- 60,000 a year, one for each robot vacuum.
- It closes the gear case of a drive wheel's swinging arm, and carries the arm's outer pivot.
- Datum: wheel axis x = 0, pivot axis x = 52.8; z = 0 at the case's open face, positive into the case. Millimetres.
- Case: its outline is the belt round radius 19.6 at the wheel axis and 14.5 at the pivot. Recesses 5.1 across and 7.5 deep at (−15.6, ±15.6) and (40, −18.3); 2.2 screws enter there from the case's side.
- Wheel gear, of nylon with 30% glass fibre: underside at z 0.5, with a plain stub 5 across down to z −1.8. It turns at 80 rpm, with up to 43 N on the stub.
- Two gears on 2 × 16 pins, knurled at one end, at x 20.4 and 36.6; undersides at z 0.3 and 4.6. The pins end at z 14.2.
- Chassis wall: z −3.0 to −4.6, with a 6.4 bore on the pivot axis. The wall is parted there: the arm is laid in from above, and the wheel housing brings the bore's upper half. The arm swings 30°.
- Grease inside, dust outside.

A steel or nylon part turns or stands in nearly every feature here, so I choose acetal, which is its own bearing. The wheel gear's stub runs straight in a 5.15 mm bore, and bears on the 1.8 mm below the lead-in chamfer: 43 N over 5 × 1.8 mm is 4.8 MPa. At 80 rpm the stub rubs at 0.021 m/s, which makes 0.1 MPa·m/s, about the limit for dry acetal, and the glass in the gear scours. So this bearing needs the case's grease. The bore goes right through the plate, and only the grease in its gap, 0.075 mm all round, keeps dust out there.

The plate is 1.8 mm thick and follows the case. The pins are pressed into 1.95 mm holes. Collars 5 mm across bring each gear to its height; the taller one also makes the second pin's hole 6.3 mm deep. Draft leaves the top of that hole loose, but its lower 4.9 mm grips, so that pin stands square by itself.

Three hollow posts reach up into the case's recesses. They give the small screws a long thread without a thick plate.

Outside, a 6 mm trunnion turns in the chassis bore. A 9 mm shoulder round it keeps the plate from rubbing on the wall. A blind hole from inside cores the trunnion, so it doesn't sink. Everything draws along the gear axes, without slides.

CAD program (CadQuery, mm):

```python
"""Left arm cover."""

from math import acos, cos, degrees, radians, sin, tan
import cadquery as cq


def polar(radius, angle, centre=(0, 0)):
    return centre[0] + radius * cos(radians(angle)), centre[1] + radius * sin(radians(angle))


def slope(angle):
    return tan(radians(angle))


DRAFT = 0.6
PRESS = 0.05
LAND = 2.8
SMALL_PILOT = 1.7
MODULE = 0.6
PINION, WHEEL_TEETH, BIG = 12, 56, 42
STAGE, LAST_STAGE = (MODULE * teeth / 2 for teeth in (PINION + BIG, PINION + WHEEL_TEETH))
CASE = 1.8
STUB = 5
PIN = 2
GEAR_LEVELS = (0.3, 4.6)  # second compound gear, first compound gear
ARM_AXES = [(0, 0), (LAST_STAGE, 0), (LAST_STAGE + STAGE, 0), (LAST_STAGE + 2 * STAGE, 0)]
ARM_R = 19.6
SLEEVE_D = 28
TRUNNION = 6
ARM_SCREWS = [(-15.6, 15.6), (-15.6, -15.6), (40, -18.3)]
ARM_EAR = 9.3


def discs(d, points, start, end, draft=0):
    """Round bosses from the level start, where they have their size, up to the level end."""
    return cq.Workplane("XY", origin=(0, 0, start)).pushPoints(points).circle(d / 2).extrude(end - start, taper=draft)


def holes(profile, points, mouth):
    """Tools turned from a profile of (radius, depth), one at each point."""
    depth = profile[-1][1]
    corners = [(0, mouth), *((r, mouth - deep) for r, deep in profile), (0, mouth - depth)]
    pin = cq.Workplane("XZ").polyline(corners).close().revolve(360, (0, 0), (0, 1)).val()
    return cq.Workplane("XY").pushPoints(points).eachpoint(lambda loc: pin.moved(loc))


def bore(d, points, mouth, floor, lead=0.3):
    """Seats with a lead-in chamfer; a deep one has draft down to a straight land at its floor."""
    r, deep = d / 2, mouth - floor
    run = deep - LAND - lead
    wide = r + max(run * slope(DRAFT), 0.04) if run > 0.3 else r
    return holes([(wide + lead, 0), (wide, lead), *([(r, deep - LAND)] if run > 0.3 else []), (r, deep)], points, mouth)


def pilot(d, points, mouth, floor):
    """Tapered holes with a lead-in chamfer, as for screws; they have their size 4 mm in."""
    r = lambda depth: d / 2 + (4 - depth) * slope(DRAFT)
    return holes([(r(0.3) + 0.25, 0), (r(0.3), 0.3), (r(mouth - floor), mouth - floor)], points, mouth)


# the belt line round the wheel's end and the sleeve's end
pivot = ARM_AXES[3]
end_r = SLEEVE_D / 2 + 0.5
normal = degrees(acos((ARM_R - end_r) / pivot[0]))
cover = (
    cq.Workplane("XY", origin=(0, 0, -CASE))
    .moveTo(*polar(ARM_R, normal))
    .threePointArc((-ARM_R, 0), polar(ARM_R, -normal))
    .lineTo(*polar(end_r, -normal, pivot))
    .threePointArc((pivot[0] + end_r, 0), polar(end_r, normal, pivot))
    .close()
    .extrude(CASE)
    .union(discs(7.6, ARM_SCREWS, -CASE, 0))
)

cover = cover.union(discs(4.8, ARM_SCREWS, 0, ARM_EAR - CASE, DRAFT))
cover = cover.cut(pilot(SMALL_PILOT, ARM_SCREWS, ARM_EAR - CASE, -CASE))

# collars under the compound gears, and the holes that their pins are pressed in
cover = (
    cover.union(discs(5, ARM_AXES[1:2], 0, GEAR_LEVELS[0] - 0.1))
    .union(discs(5, ARM_AXES[2:3], 0, GEAR_LEVELS[1] - 0.1, DRAFT))
    .cut(discs(PIN - PRESS, ARM_AXES[1:2], -CASE, 1))
    .cut(bore(PIN - PRESS, ARM_AXES[2:3], GEAR_LEVELS[1] - 0.1, -CASE, lead=0.2))
)

cover = cover.union(discs(8, ARM_AXES[:1], 0, 0.3))  # thrust face for the wheel's gear
cover = cover.cut(bore(STUB + 0.15, ARM_AXES[:1], 0.3, -CASE))

cover = cover.union(discs(TRUNNION, [pivot], -CASE - 2.8, -CASE))
cover = cover.union(discs(TRUNNION + 3, [pivot], -CASE - 0.9, -CASE))  # its shoulder keeps the plate off the chassis wall, by 0.9 at the pivot
cover = cover.cut(discs(2.6, [pivot], -3, 0))

result = cover
```
